Wanted: a loose mass that calms torsional vibration of a gear-driven spindle. It lies in an annular recess in the gear's top face, 108 mm inside, 180 mm outside and 15 mm deep, whose floor carries a glued PTFE liner 1 mm thick. It should turn along in steady running and slip on the liner when the spindle oscillates; reckon with a friction of 0.1. The spindle is upright, turns at up to 560 rpm and can be tilted by 45°. Over the recess, fixed parts begin 7 mm above the gear's face. Gear oil splashes everywhere. One per machine, 40 a year.

Weight does two jobs here: it is the inertia, and it presses the ring on the liner. So I fill the recess with steel, turned from C45 tube and blackened.

The outside is 179.7 mm, 0.15 mm clear all round, so the recess's outer wall centres the ring, also when tilted. The bore is 110 mm, 1 mm clear of the inner wall, so it never binds on both. A height of 14 mm on the 1 mm liner ends flush with the gear's face, well away from the fixed parts.

That makes 1.74 kg and 0.0097 kg m². Upright, friction carries 17 N · 0.1 · 0.072 m = 0.12 N m, so the ring begins to slip at about 13 rad/s². Tilting changes this, and the real friction in oil is still to be tested. All edges have 1 mm chamfers, so they do not dig into the liner.

CAD program (build123d, mm):

```python
"""Damping ring, about the spindle's axis; z points up, and the gear's top face lies at z = -380."""

import math
from build123d import *

DRIVE_GEAR_Z = (-405, -380)
DAMPER = (108, 180, 15)
SLIP_LINER = 1


def outline(corners):
    """A face from its corners; a third number rounds that corner."""
    with BuildSketch(mode=Mode.PRIVATE) as shape:
        area = sum(a[0] * b[1] - a[1] * b[0] for a, b in zip(corners, [*corners[1:], corners[0]]))
        Polygon(*[tuple(c[:2]) for c in corners[::1 if area > 0 else -1]], align=None)
        for c in corners:
            if len(c) > 2 and c[2]:
                fillet(shape.vertices().sort_by_distance((c[0], c[1], 0))[0], c[2])
    return shape.sketch


def turned(profile, mode=Mode.ADD):
    """A section of (radius, z) turned about z."""
    revolve(Plane.XZ * outline(profile), Axis.Z, mode=mode)


def broken(corners, edge, root=0):
    """A section with its outer corners chamfered and its inner ones rounded to root; those on the axis stay."""
    corners = [c for c, last in zip(corners, [corners[-1], *corners]) if c != last]
    turn, result = sum(a[0] * b[1] - a[1] * b[0] for a, b in zip(corners, [*corners[1:], corners[0]])), []
    for last, c, following in zip([corners[-1], *corners], corners, [*corners[1:], corners[0]]):
        legs = [Vector(*other[:2]) - Vector(*c[:2]) for other in (last, following)]
        short, outer = min(leg.length for leg in legs), legs[1].normalized().cross(legs[0].normalized()).Z * math.copysign(1, turn) * bool(c[0] and len(c) == 2)
        if edge and outer > 0.9:
            result += [tuple(Vector(*c) + leg.normalized() * min(edge, 0.4 * short))[:2] for leg in legs]
        else:
            result.append((*c, root) if outer < -0.9 and short > 2 * root else c)
    return result


def shoulders(start, steps):
    """The outside of a shaft along z from start: each step is (diameter, the z at which it ends), and perhaps the radius there."""
    ends = [start, *(step[1] for step in steps)]
    return [corner for low, (d, *end) in zip(ends, steps) for corner in ((d / 2, low), (d / 2, *end))]


def stepped(start, steps, bore=0, edge=0, root=0):
    turned(broken([(bore / 2, start), *shoulders(start, steps), (bore / 2, steps[-1][1])], edge, root))


DAMPER_FLOOR = DRIVE_GEAR_Z[1] - DAMPER[2]

with BuildPart() as ring:
    stepped(DAMPER_FLOOR + SLIP_LINER, [(DAMPER[1] - 0.3, DRIVE_GEAR_Z[1])], DAMPER[0] + 2, 1)

result = ring.part
```
